- Locks a slide-in power supply in its bay by itself; a thumb releases it.
- Datum (mm): x from the case's centreline, y from its front, z from its underside.
- Case: right wall x 24.45 to 25.25, open at y 5 to 17, z 5.5 to 10.5. Seats for two 2 mm rivets at x 22.85, y 45.5 and 55.5, z 8.
- Bay wall: up to 0.5 outside the case. Its window's front edge is at y 5 and takes the pull, 100 N.
- Front plate: a cut-out up to z 10.4; its edge at x 20 stops the movement.
- Thumb grip: moulded around the front end, centred at y -12.5, z 5, 9.4 high. 20 N at most.
- Room inside: z 1.6 to 14.5; from y 5.5 rearward, x above 20.2.
- Released, nothing may stand outside the wall.
- 20,000 a year.

Spring, lever and catch are one blade of hard stainless spring steel 301, 0.8 mm thick, from a progressive die. Bends have a radius of 3.2 mm, four thicknesses, so that hard strip does not crack.

- The blade is 12 mm high and 58 mm long from the first rivet to the thumb. As a plain strip it gives 1.5 N/mm: about 8 N for the 5.4 mm to the stop. At the rivet hole that is 440 MPa.
- It leans out 2.3° and rests on the wall's front edge.
- The catch, 4 mm wide, is cut free on three sides. Its 18° ramp rides over the bay's edge. Its nose is bent back parallel to the wall, so its end is square to the pull, 0.07 to 0.87 mm outside the wall.
- At 100 N on the middle of its end, 2.35 mm outward of the root's middle, the catch's root sees about 580 MPa.
- The ramp is 5.5 mm long and the nose 3.9 mm, which keeps the end close to the wall, at y 5.5. The bay wall's thickness is not given, and an 8 mm ramp with a 1.5 mm nose would cover only 0.94 to 1.74 mm outside the wall. With the case against the bay wall, 0.8 mm sheet would pass under that nose by 0.14 mm, and 1 mm sheet would overlap it by only 0.06 mm.
- As built, 0.8 mm sheet overlaps the end by 0.8 - 0.07 = 0.73 mm with the bay wall touching, and by 0.87 - 0.5 = 0.37 mm with it 0.5 mm away. At 100 N the end moves outward by about 0.4 mm, half from the catch's bending and half from the blade's. With the bay wall touching, that leaves about 0.3 mm; with it 0.5 mm away, the overlap grows.
- The tongue is 8 mm high at the stop and 6 mm under the grip, with two holes for the plastic.

Full release at the stop must be tested.

CAD program (CadQuery, mm):

```python
"""Latch."""

import math
import cadquery as cq

WIDTH = 50.5
HEIGHT = 40
T = 0.8
WALL_X = WIDTH / 2 - T
BLADE_T, BLADE_R, BLADE_Z, TONGUE_HEIGHT = 0.8, 3.2, 2, 6
TONGUE_ROOT, TONGUE_TAPER = 8, (-1, -5)  # higher where it meets its stop
BLADE_HEIGHT, BLADE_KNEE, BLADE_END, BLADE_SHOULDER, BLADE_TIP = 12, 40, 60, 1.6, -17.5
RIVET_YS = (45.5, 55.5)
RIVET_D = 2
RIVET_RISE = 1.6
CATCH_ROOT, CATCH_WIDTH, CATCH_ANGLE, CATCH_RAMP, CATCH_NOSE = 17, 4, 18, 5.5, 3.9  # its end stays close to the wall, to hold thin bay sheet
CATCH_SLOT_Y = 3.8
CATCH_GAP = 1
LATCH_Z, BLADE_X = BLADE_Z + BLADE_HEIGHT / 2, WALL_X - RIVET_RISE
BLADE_ANGLE = math.degrees(math.atan(RIVET_RISE / BLADE_KNEE))  # it bears on the wall's front edge
GRIP_Y = -12.5
GRIP_OFFSET = 0.3


def span(xs, ys, zs):
    """A box between limits."""
    size = [abs(b - a) for a, b in (xs, ys, zs)]
    return cq.Workplane("XY").box(*size).translate((sum(xs) / 2, sum(ys) / 2, sum(zs) / 2))


def past_bend(angle):
    """Where spring strip (outer face on x = 0, running toward -y) goes on after an outward bend."""
    return cq.Location((BLADE_R, 0, 0), (0, 0, 1), angle) * cq.Location((-BLADE_R, 0, 0))


BLADE_PLACE = cq.Location((BLADE_X, BLADE_KNEE, 0)) * past_bend(BLADE_ANGLE)
GRIP_PLACE = BLADE_PLACE * cq.Location(
    (GRIP_OFFSET - BLADE_T / 2, GRIP_Y - BLADE_KNEE, BLADE_Z + TONGUE_HEIGHT / 2)
)


def bent_leg(angle, length, height):
    bend = (
        cq.Workplane("XZ")
        .moveTo(-BLADE_T / 2, LATCH_Z)
        .rect(BLADE_T, height)
        .revolve(angle, (BLADE_R, 0), (BLADE_R, 1))
    )
    leg = span((-BLADE_T, 0), (-length, 0), (LATCH_Z - height / 2, LATCH_Z + height / 2))
    return bend.union(leg.val().moved(past_bend(angle)))


root, slot = CATCH_ROOT - BLADE_KNEE, CATCH_WIDTH / 2 + CATCH_GAP
catch_place = BLADE_PLACE * cq.Location((0, root, 0))
nose_place = catch_place * past_bend(CATCH_ANGLE) * cq.Location((0, -CATCH_RAMP, 0))
nose = bent_leg(CATCH_ANGLE + BLADE_ANGLE, CATCH_NOSE, CATCH_WIDTH).mirror("YZ", (-BLADE_T / 2, 0, 0))

waste = (  # above the tongue
    cq.Workplane("YZ", origin=(-1, -BLADE_KNEE, BLADE_Z))
    .polyline([
        (BLADE_SHOULDER, TONGUE_ROOT),
        (BLADE_SHOULDER, HEIGHT),
        (BLADE_TIP - 1, HEIGHT),
        (BLADE_TIP - 1, TONGUE_HEIGHT),
        (TONGUE_TAPER[1], TONGUE_HEIGHT),
        (TONGUE_TAPER[0], TONGUE_ROOT),
    ])
    .close()
    .extrude(2)
)
catch_slot = span((-1, 1), (CATCH_SLOT_Y - BLADE_KNEE, root), (LATCH_Z - slot, LATCH_Z + slot))
rivet_holes = (
    cq.Workplane("YZ", origin=(BLADE_X - BLADE_T, 0, LATCH_Z))
    .pushPoints([(y, 0) for y in RIVET_YS])
    .circle(RIVET_D / 2 + 0.05)
    .extrude(BLADE_T)
)
grip_holes = (  # the grip is moulded through these
    cq.Workplane("YZ", origin=(-1.5 * BLADE_T, 0, 0))
    .rarray(5, 1, 2, 1)
    .circle(1.1)
    .extrude(3 * BLADE_T)
)

latch = (
    span((BLADE_X - BLADE_T, BLADE_X), (BLADE_KNEE, BLADE_END), (BLADE_Z, BLADE_Z + BLADE_HEIGHT))
    .union(bent_leg(BLADE_ANGLE, BLADE_KNEE - BLADE_TIP, BLADE_HEIGHT).translate((BLADE_X, BLADE_KNEE, 0)))
    .cut(waste.val().moved(BLADE_PLACE))
    .cut(catch_slot.val().moved(BLADE_PLACE))
    .union(bent_leg(CATCH_ANGLE, CATCH_RAMP, CATCH_WIDTH).val().moved(catch_place))
    .union(nose.val().moved(nose_place))  # bent back along the wall, so that its end is square to the pull
    .cut(rivet_holes)
    .cut(grip_holes.val().moved(GRIP_PLACE))
)

result = latch
```
